A fixed pillar stands in the way of this gear wheel, on the wheel's own axis, in a servo's gearbox. Take the top of the bush in the pillar as zero: the pillar itself ends at −0.3 mm and is 7.3 mm across, and the hardened steel pinion that the wheel must turn starts at zero, with an end 3.58 mm across and 1.9 mm long. A 12-tooth pinion (module 0.3, 20°, shift +0.5), 9 mm away and with teeth from −3.7 mm, where a wider wheel ends, to −1.2 mm, drives it at 4:1; above −1.2 mm a larger pinion on that same axis reaches to 5.2 mm from the wheel's axis. Torque is 0.17 N·m at the peak, in grease, and 100,000 are made yearly.

The teeth have to sit beside the pillar and the hub above it, so the wheel becomes a hat. Its toothed brim is 1.4 mm thick and starts at −3.1 mm. That leaves 0.6 mm to the wheel below and 0.5 mm to the larger pinion above.

The hollow is 7.8 mm across, for about 0.25 mm round the pillar. The crown is 9.4 mm across, which leaves a 0.8 mm wall and 0.5 mm to the larger pinion.

The brim has 48 teeth with a shift of −0.5. At 0.17 N·m / 7.2 mm they carry 24 N, light enough for brass C360, which turns and hobs quickly. The outside and the bore are turned first. The piece is then held by the crown and hollowed.

The 3.5 mm bore is 0.08 mm smaller than the pinion's end. Hard steel teeth bite into the softer brass like a knurl, so no key is needed.

The part in CadQuery (millimetres):

```python
"""Second wheel."""

from math import acos, cos, pi, radians, sin, tan
import cadquery as cq

LEAD_IN = 0.3


class Gear:
    def __init__(self, module, teeth, shift, pressure_angle, backlash, topped):
        self.module = module
        self.teeth = teeth
        self.shift = shift
        self.pressure_angle = pressure_angle
        self.backlash = backlash
        self.topped = topped  # off the diameter, where the tips would be too pointed or meet the mate's root fillets

    @property
    def tip_d(self):
        return self.module * (self.teeth + 2 + 2 * self.shift) - self.topped

    @property
    def root_d(self):
        return self.module * (self.teeth - 2.5 + 2 * self.shift)


def involute(angle):
    return tan(angle) - angle


def mesh(module, pinion_teeth, wheel_teeth, shift, centres, backlash, pressure_angle=20, pinion_share=0, topped=0, wheel_topped=0):
    """The wheel takes the shift that suits the centres. pinion_share: how much of the backlash comes off the pinion."""
    alpha, teeth = radians(pressure_angle), pinion_teeth + wheel_teeth
    working = acos(module * teeth / 2 * cos(alpha) / centres)
    wheel_shift = round(teeth * (involute(working) - involute(alpha)) / (2 * tan(alpha)) - shift, 3)
    return (Gear(module, pinion_teeth, shift, pressure_angle, backlash * pinion_share, topped),
            Gear(module, wheel_teeth, wheel_shift, pressure_angle, backlash * (1 - pinion_share), wheel_topped))


CENTRES = 9
FAST_BACKLASH = 0.06
_, SECOND_WHEEL = mesh(0.3, 12, 48, 0.5, CENTRES, FAST_BACKLASH)
BORE_EDGE = 0.15
SECOND_Z, SECOND_FACE, SECOND_BORE = 26.9, 1.4, 3.5
SECOND_PINION_Z = 30
HAT_D, HAT_H, HAT_ROOM_D, HAT_ROOM_H = 9.4, 5, 7.8, SECOND_PINION_Z - SECOND_Z


def toothed(gear):
    """A spur gear's involute outline, with a tooth on +x."""
    alpha = radians(gear.pressure_angle)
    pitch_r, root_r, tip_r = gear.module * gear.teeth / 2, gear.root_d / 2, gear.tip_d / 2
    base_r = pitch_r * cos(alpha)
    thickness = gear.module * (pi / 2 + 2 * gear.shift * tan(alpha)) - gear.backlash
    half_tooth = lambda r: thickness / (2 * pitch_r) + involute(alpha) - involute(acos(min(base_r / r, 1)))
    polar = lambda r, angle: (r * cos(angle), r * sin(angle))
    foot_r, step = max(base_r, root_r), 2 * pi / gear.teeth
    radii = [foot_r + (tip_r - foot_r) * share for share in (0, 0.15, 0.4, 0.7, 1)]
    outline = cq.Workplane("XY").moveTo(*polar(root_r, -half_tooth(foot_r)))
    for tooth in (n * step for n in range(gear.teeth)):
        rising, falling = ([polar(r, tooth + side * half_tooth(r)) for r in radii] for side in (-1, 1))
        if foot_r > root_r:
            outline = outline.lineTo(*rising[0])
        outline = (
            outline.spline(rising[1:], includeCurrent=True)
            .threePointArc(polar(tip_r, tooth), falling[-1])
            .spline(falling[-2::-1], includeCurrent=True)
        )
        if foot_r > root_r:
            outline = outline.lineTo(*polar(root_r, tooth + half_tooth(foot_r)))
        outline = outline.threePointArc(polar(root_r, tooth + step / 2), polar(root_r, tooth + step - half_tooth(foot_r)))
    return outline.close()


def section(points):
    """Half the section of a turned piece, from (diameter, z) corners."""
    return cq.Workplane("XZ").polyline([(d / 2, z) for d, z in points]).close()


def chamfered_bore(d, start, end, edge=BORE_EDGE):
    return section([(0, start), (d + 2 * edge, start), (d, start + edge), (d, end - edge), (d + 2 * edge, end), (0, end)])


def make_second_wheel():
    """A hat, which turns over the pillar. Drawn from the brim's lower face, 3.1 mm below the top of the pillar's bush."""
    hat = cq.Workplane("XY").circle(HAT_D / 2).extrude(HAT_H).faces(">Z").edges().chamfer(LEAD_IN)
    room = cq.Workplane("XY").circle(HAT_ROOM_D / 2).extrude(HAT_ROOM_H)
    bore = chamfered_bore(SECOND_BORE, HAT_ROOM_H, HAT_H).revolve(360, (0, 0, 0), (0, 1, 0))
    return toothed(SECOND_WHEEL).extrude(SECOND_FACE).union(hat).cut(room).cut(bore)


result = make_second_wheel()
```
